Joins a rocker of a climbing robot to the fixed shaft on which it turns by ±20°. Datum: the pivot axis and the inboard face of the rocker's plate.

- Plate: 8 mm thick, bore 32 mm, four M4 screws at (±15, ±15) from outboard.
- Two bearings 15 × 28 × 7, with a 26 mm sleeve between their outer rings. The outboard one ends flush with the plate's outboard face, where a cap holds it.
- Tie rod: an eye 8 mm wide for an M5 screw, 27 mm below the axis, centred 38 mm inboard of the datum. Its shank, 9 mm thick, points to the rear on both rockers.
- Hard stop: an 8 mm dowel at 24 mm radius, level with the axis, reaches into a slot of the frame, whose wall begins 50 mm inboard. The slot lies behind the axis on the right and in front of it on the left.
- Cable anchors, one M3 each, on top and on one side, near the inboard end.
- Loads: 24 N m about the axis, taken by rod or stop.
- One part must serve left and right.
- 40 needed yearly.

Everything that must stay true to the pivot is in one milled block of 6061: a 42 mm square, 34 mm long, with a spigot that fills the plate's bore.

Spigot and bearing bore are cut in one set-up, so the rocker turns about the axis its plate is bored for. The 40 mm bore takes both bearings and the sleeve against a 2 mm lip at the inboard end. The spigot's wall is then 2 mm, supported by the plate round it.

The crank reaches down to the tie rod's thread, and a lug at the side holds the dowel. Both are 16 mm thick. At 24 N m the dowel is pushed with 1,000 N, so it is pressed 12 mm deep. Shallow reliefs in the lower corners clear the rod end's shank on either side.

The crank is symmetrical, and the top has an anchor thread on each side of the middle, so the same piece fits both rockers.

CAD program (CadQuery, mm):

```python
"""Pivot housing."""

import cadquery as cq

WHEEL_X = 136
PITCH = {2.5: 0.45, 3: 0.5, 4: 0.7, 5: 0.8, 6: 1}
B6902 = (15, 28, 7, 19.2)
LEAD = 0.3
TIGHT = 0.02
PLATE_U = 54
PLATE_T = 8
INNER_X = WHEEL_X - PLATE_U - PLATE_T
HOUSING_X, HOUSING_W, HOUSING_R, HOUSING_BOLT, HOUSING_LIP, HOUSING_LIP_D, SPIGOT_D = 40, 42, 6, 15, 2, 25, 32
HOUSING_L, HOUSING_THREAD = INNER_X - HOUSING_X, 9
CRANK, CRANK_ROOT, CRANK_TIP, CRANK_END, CRANK_T = 27, 20, 10, 33.5, 16
ROD_RELIEF = (24, 1)  # in the housing's lower corners, for the rod end's shank
STOP_R = 24
STOP_PIN = 8
STOP_SOCKET = 12
STOP_LUG = 31.5
ANCHOR_THREAD = 6
ANCHOR_IN, ANCHOR_OFF = 6, 11  # its screw, from the housing's inboard face and from the middle of the side


def both(y, z):
    return [(-y, z), (y, z)]


def mirrored(corners):
    return [(-u, v, r) for u, v, r in reversed(corners)]


def outline(corners, height):
    """A prism on a polygon of (u, v, corner radius)."""
    body = cq.Workplane("XY").polyline([c[:2] for c in corners]).close().extrude(height)
    for u, v, r in corners:
        if r:
            corner = cq.selectors.NearestToPointSelector((u, v, height / 2))
            body = body.edges("|Z").edges(corner).fillet(r)
    return body


def core_depth(d, depth):
    return depth + 3 * PITCH[d]


def tapped(places, d, depth):
    """A blind thread at each current place, with the core hole below it."""
    return places.cboreHole(d - PITCH[d], d, depth, core_depth(d, depth))


def seat(places, d, depth):
    """A bore with a lead-in at each current place."""
    return places.cskHole(d, d + 2 * LEAD, 90, depth)


def facing(at, x_dir, normal):
    return cq.Workplane(cq.Plane(origin=at, xDir=x_dir, normal=normal))


HOUSING_BOLTS = [(x, y) for x in (-HOUSING_BOLT, HOUSING_BOLT) for y in (-HOUSING_BOLT, HOUSING_BOLT)]
ANCHOR_THREADS = [
    *(((x, y, ANCHOR_IN), (-1, 0, 0), (0, 1, 0)) for x, y in both(ANCHOR_OFF, HOUSING_W / 2)),
    ((-HOUSING_W / 2, ANCHOR_OFF, ANCHOR_IN), (0, -1, 0), (-1, 0, 0)),
]


def housing_outline():
    """A square with the crank below and the stop pin's lug on one side."""
    side = HOUSING_W / 2
    crank = [(side, -side, HOUSING_R), (CRANK_ROOT / 2, -side, 6.5), (CRANK_TIP / 2, -CRANK_END, 4.5)]
    lug = [(side, CRANK_ROOT / 2, 6.5), (STOP_LUG, CRANK_TIP / 2, 4.5), (STOP_LUG, -CRANK_TIP / 2, 4.5), (side, -CRANK_ROOT / 2, 6.5)]
    return outline([(side, side, HOUSING_R), *lug, *crank, *mirrored(crank), (-side, side, HOUSING_R)], CRANK_T)


def make_pivot_housing():
    """Holds both pivot bearings; its crank points to -Y. Z points outboard from the inboard end, which lies 34 mm inboard of the plate."""
    block = (
        cq.Workplane("XY")
        .box(HOUSING_W, HOUSING_W, HOUSING_L, centered=(True, True, False))
        .edges("|Z")
        .fillet(HOUSING_R)
    )
    spigot = (
        cq.Workplane("XY")
        .circle((SPIGOT_D - 0.03) / 2)
        .extrude(HOUSING_L + PLATE_T)
        .faces(">Z")
        .edges()
        .chamfer(LEAD)
    )
    body = housing_outline().union(block).union(spigot)

    top = cq.Workplane("XY", origin=(0, 0, HOUSING_L + PLATE_T))
    body = seat(body.copyWorkplane(top).pushPoints([(0, 0)]), B6902[1], HOUSING_L + PLATE_T - HOUSING_LIP)
    body = body.copyWorkplane(top).pushPoints([(0, 0)]).hole(HOUSING_LIP_D)

    shoulder = cq.Workplane("XY", origin=(0, 0, HOUSING_L))
    body = tapped(body.copyWorkplane(shoulder).pushPoints(HOUSING_BOLTS), 4, HOUSING_THREAD)

    crank_top = cq.Workplane("XY", origin=(0, 0, CRANK_T))
    body = body.copyWorkplane(crank_top).pushPoints([(0, -CRANK)]).hole(5)

    relief = (
        cq.Workplane("XY")
        .pushPoints(both(HOUSING_W / 2, -HOUSING_W / 2))
        .circle(ROD_RELIEF[0] / 2)
        .extrude(ROD_RELIEF[1])
    )
    body = body.cut(relief)

    socket = facing((STOP_R, 0, 0), (1, 0, 0), (0, 0, -1))
    body = seat(body.copyWorkplane(socket).pushPoints([(0, 0)]), STOP_PIN - TIGHT, STOP_SOCKET)

    for at, x_dir, normal in ANCHOR_THREADS:
        body = tapped(body.copyWorkplane(facing(at, x_dir, normal)).pushPoints([(0, 0)]), 3, ANCHOR_THREAD)
    return body


result = make_pivot_housing()
```
